- Job: front member of a spraying drone's rectangular frame. It joins two corner castings that carry the rotor arms.
- Datum: centre of the beam's front face; x across, z up.
- Castings: flat flanges on the front face, with M6 screws at x ±136 and ±176, z ±21, and 6 mm dowels at x ±148, z ±21. Their plates above and below are 60.6 mm apart; their end walls are at x ±215.
- Tank load cells rest on top at z +30: M5 screws at x ±74 and ±96, 6.5 mm behind the front face.
- Radar bracket on the front: M5 at x ±12, z -21.
- Two 12 mm cables enter each half from the front near x ±102, z 0, with two 2.5 mm leads beside them on one side; all leave through the ends. An oval rubber grommet, made for a 42 x 29 mm slot in a 2 mm wall, lines each entry and keeps them off its edge.
- Room behind: 45 mm.
- Load: each arm brings up to 372 N m, of which 254 N m bends this beam vertically.
- Outdoors, in pesticide mist. 1,000 a year.

The beam has to be a cable duct and hold deep threads in its front and top. A plain thin box offers no thread length, so I extrude a 30 x 60 mm box in 6063-T6 with 2 mm walls and a solid bar, 13 deep and 15 high, in each front corner. The M6 threads and the dowels get 13 mm of metal, and the M5 threads in the top get 15 mm.

The bars also put metal where vertical bending needs it. At the weakest section, through a load cell's screw hole and a cable slot, the modulus is about 7,380 mm3, so 254 N m gives 34 MPa.

The cables enter through two rounded slots of 42 x 29 mm in the thin wall between the bars, close to the neutral axis. The length is 372 mm, which leaves the ends open inside the castings. After sawing, only the slots and holes remain to be machined, and anodising protects it from the spray.

CAD program (CadQuery, mm):

```python
"""Front beam."""

import cadquery as cq

BEAM_W, BEAM_H, BEAM_WALL, BEAM_BAR_W, BEAM_BAR_H = 30, 60, 2, 13, 15
CROSS_END = 186
BOLT_Z = 21
CROSS_BOLTS = (176, 136)
CROSS_DOWEL = 148
DOWEL_D = 6
YOKE_BOLT = 12
CABLE_SLOT = (102, 42, 29)  # middle, length, height
CELL_X = 85
CELL_BOLT = 11


def four(x, y):
    return [(x, y), (-x, y), (-x, -y), (x, -y)]


def both(*values):
    return [sign * v for v in values for sign in (1, -1)]


def holes(plane, spots, d, depth):
    return plane.pushPoints(spots).circle(d / 2).extrude(depth)


def beam_hollow():
    inner, top = BEAM_WALL - BEAM_W, BEAM_H / 2 - BEAM_WALL
    bar = BEAM_H / 2 - BEAM_BAR_H
    half = [(-BEAM_WALL, bar), (-BEAM_BAR_W, bar), (-BEAM_BAR_W, top), (inner, top)]
    return (
        cq.Workplane("YZ")
        .workplane(offset=-CROSS_END)
        .polyline(half + [(u, -v) for u, v in reversed(half)])
        .close()
        .extrude(2 * CROSS_END)
        .edges("|X and (not (<Y or >Y))")
        .fillet(2)
        .edges("|X and (<Y or >Y)")
        .fillet(1)
    )


face = cq.Workplane("XZ")
top = cq.Workplane("XY", origin=(0, 0, BEAM_H / 2))
bolts = [(x, z) for x in both(*CROSS_BOLTS) for z in both(BOLT_Z)]
yoke_bolts = [(x, -BOLT_Z) for x in both(YOKE_BOLT)]
cell_bolts = [(x, -BEAM_BAR_W / 2) for x in both(CELL_X - CELL_BOLT, CELL_X + CELL_BOLT)]

cable_slots = (
    cq.Workplane("XZ")
    .pushPoints([(x, 0) for x in both(CABLE_SLOT[0])])
    .rect(CABLE_SLOT[1], CABLE_SLOT[2])
    .extrude(BEAM_WALL + 1)
    .edges("|Y")
    .fillet(7)
)

result = (
    cq.Workplane("XY")
    .box(2 * CROSS_END, BEAM_W, BEAM_H)
    .translate((0, -BEAM_W / 2, 0))
    .edges("|X")
    .fillet(1.5)
    .cut(beam_hollow())
    .cut(holes(face, bolts, 6, BEAM_BAR_W + 1))
    .cut(holes(face, yoke_bolts, 5, BEAM_BAR_W + 1))
    .cut(holes(face, four(CROSS_DOWEL, BOLT_Z), DOWEL_D, BEAM_BAR_W + 1))
    .cut(holes(top, cell_bolts, 5, -BEAM_BAR_H - 1))
    .cut(cable_slots)
)
```
